Inside a motorcycle's folding footrest runs a spine that turns 90° on an upright 8 mm pin, between two level steel cheeks 32 mm apart. Along the spine from the pin's axis, a 2.5 mm sliding plate rests at 18.5 mm and moves 4.3 mm outwards in each swing, a rubber sleeve that must not turn fills 21 to 144 mm, and an end plate closes the tip at 144 mm; behind the pin, the bracket's back stands 16 mm away with 4 mm inside radii at the cheeks and must stop the open footrest, while a side wall 19.5 mm from the axis must be cleared. The foot presses with 650 N parallel to the pin, 82.5 mm out, the sleeve pushes along the spine with up to 380 N, and 50,000 a year work in rain and grit.

The moment at the pin is 650 × 82.5 mm = 54 N m. A channel folded from 2.5 mm S355MC strip, 31 mm high and 20 mm deep, carries it at about 60 MPa through the pin holes. Its flats keep the sleeve from turning, its open rear end drains, and its height leaves 1 mm between the cheeks.

The web runs on 16 mm behind the pin as a square heel, which lands on the bracket's back at 90°. The heel is 22 mm high, to fit between the inside radii. Its corner sweeps 18.9 mm, so it passes the side wall with 0.6 mm to spare.

The flanges stop at 12 mm, and their free rear corners are rounded at 10 mm; square corners would swing out to 15.6 mm and meet the bracket's radii.

The 8.2 mm pin holes lie 1.4 mm from the bends, so they are drilled after folding.

CAD program (CadQuery, mm):

```python
"""Core."""

import cadquery as cq

pivot_d = 8.2
clevis_r = 4
clevis_gap = 32
clevis_back = 16  # pivot to the face that stops the heel, and so the heel's length
cam_flat = 18.5
sheet_t, core_r = 2.5, 2
side_play = 1  # above the core, which rests on the lower cheek
core_h = clevis_gap - side_play
core_w = 20  # depth of the channel
flange_end = clevis_back - clevis_r  # flanges cut back from the heel to clear the clevis's bends
heel_h = core_h - 2 * (core_r + sheet_t)
pad_room = 123
pad_start = cam_flat + sheet_t
core_end = pad_start + pad_room


def core_outline(grow):
    """The outside of the channel, grown all round; its web is toward -x of the sketch."""
    return (
        cq.Sketch()
        .rect(core_w + 2 * grow, core_h + 2 * grow)
        .vertices("<X")
        .fillet(core_r + sheet_t + grow)
    )


inside = (
    cq.Workplane("YZ", origin=(-flange_end, core_w / 2, 0))
    .rect(2 * (core_w - sheet_t), core_h - 2 * sheet_t)
    .extrude(flange_end + core_end)
    .edges("|X")
    .fillet(core_r)
)
heel = cq.Workplane("XY", origin=(-clevis_back, -core_w / 2, 0)).box(
    clevis_back - flange_end, sheet_t, heel_h, centered=(False, False, True)
)
pivot_hole = cq.Workplane("XY").circle(pivot_d / 2).extrude(core_h, both=True)

core = (
    cq.Workplane("YZ", origin=(-flange_end, 0, 0))
    .placeSketch(core_outline(0))
    .extrude(flange_end + core_end)
    .cut(inside)
    .edges("|Z and >Y and <X")
    .fillet(core_w / 2)
    .union(heel)
    .cut(pivot_hole)
)

result = core
```
